The stick of our training digger is a welded box, and this part is its lower flange. Two side plates stand 34 mm apart inside. Zero is the pivot to the boom, x toward the bucket.

The sides' lower edge runs from (-126, 26) to (0, -30) and on to (397, -16.5), with the corner at x = 0 rounded to 40 mm. The upper flange lies 90 mm above it at the pivot, outside to outside. Cross tubes pass through the box: 30 mm across at the pivot, and 24 mm at x = 321 and 380.

The stick's cylinder enters the open tail from below, and at full stroke its rod crosses the lower edge as far forward as about x = -64. Shut-in oil can bend the box at the pivot with 910 N m. Forty a year, painted.

At the pivot the flange takes its share of 910 N m as a straight pull or push. Over 87 mm between the flanges' middles, that is 10.5 kN. A strip 34 x 3 mm has 102 mm², so it sees about 103 MPa even if the sides carry nothing. S355 at 3 mm is comfortable.

The strip fits between the sides with its outer face flush with their edge. Its bend therefore has an inside radius of 37 mm, which makes 40 outside. That is too gentle for a sharp fold, so the strip is cut by laser and rolled there.

It starts at x = -45, 19 mm along x from where the cylinder's rod crosses the edge, and leaves the tail open. It ends at x = 360, 8 mm before the last cross tube, and passes under the one at 321 with about 4 mm to spare.

The model, in build123d:

```python
"""Stick belly."""

from math import atan2, cos, degrees, dist, radians, sin, tan
from build123d import *

PLATE = 3
STICK_W = 40
STICK_L = 380
NOSE_R, STICK_END = 17, 360
STICK_LINE = [(STICK_L + NOSE_R, -16.5, 15), (STICK_L + NOSE_R, 15.5, 15), (-126, 76, 25), (-126, 26, 15), (0, -30, 40)]
STICK_BELLY_FROM = -45


def polar(r, angle, origin=(0, 0)):
    return (origin[0] + r * cos(radians(angle)), origin[1] + r * sin(radians(angle)))


def heading(a, b):
    return degrees(atan2(b[1] - a[1], b[0] - a[0]))


def at_x(a, b, x):
    return (x, a[1] + (b[1] - a[1]) * (x - a[0]) / (b[0] - a[0]))


def turn_at(a, b, c):
    """Degrees that the way a, b, c turns to the left at b."""
    return (heading(b, c) - heading(a, b) + 180) % 360 - 180


def banded(runs):
    """A face bounded by straight runs, with a tangent arc from each to the next."""
    with BuildSketch() as sketch:
        with BuildLine():
            for (start, end), (following, _) in zip(runs, runs[1:] + runs[:1]):
                Line(start, end)
                if dist(end, following) > 1e-6:
                    TangentArc(end, following, tangent=Vector(end) - Vector(start))
        make_face()
    return sketch.sketch


def rounded(corners):
    """A polygon of corners (x, y) or (x, y, radius)."""
    ring = list(zip(corners[-1:] + corners[:-1], corners, corners[1:] + corners[:1]))
    back = [b[2] * tan(radians(abs(turn_at(a, b, c))) / 2) if len(b) > 2 else 0 for a, b, c in ring]
    return banded([(polar(t, heading(b, c), b), polar(u, heading(c, b), c)) for (_, b, c), t, u in zip(ring, back, back[1:] + back[:1])])


def faces_of(line, t):
    """Right and left face of a strip t thick that lies left of line, whose corners are (x, y, inside radius)."""
    right, left = [line[0]], [polar(t, heading(*line[:2]) + 90, line[0])]
    for a, b, c in zip(line, line[1:], line[2:]):
        turn = turn_at(a, b, c)
        right.append((*b[:2], b[2] + t * (turn > 0)))
        left.append((*polar(t / cos(radians(turn / 2)), heading(a, b) + turn / 2 + 90, b), b[2] + t * (turn < 0)))
    return right + [line[-1]], left + [polar(t, heading(*line[-2:]) + 90, line[-1])]


def strip(line, t):
    """The section of a bent strip."""
    right, left = faces_of(line, t)
    return rounded(right + left[::-1])


STICK_IN = STICK_W - 2 * PLATE
STICK_BELLY_LINE = [at_x(*STICK_LINE[3:], STICK_BELLY_FROM), (*STICK_LINE[4][:2], STICK_LINE[4][2] - PLATE), at_x(STICK_LINE[4], STICK_LINE[0], STICK_END)]

with BuildPart() as part:
    extrude(strip(STICK_BELLY_LINE, PLATE), STICK_IN / 2, both=True)

result = part.part
```
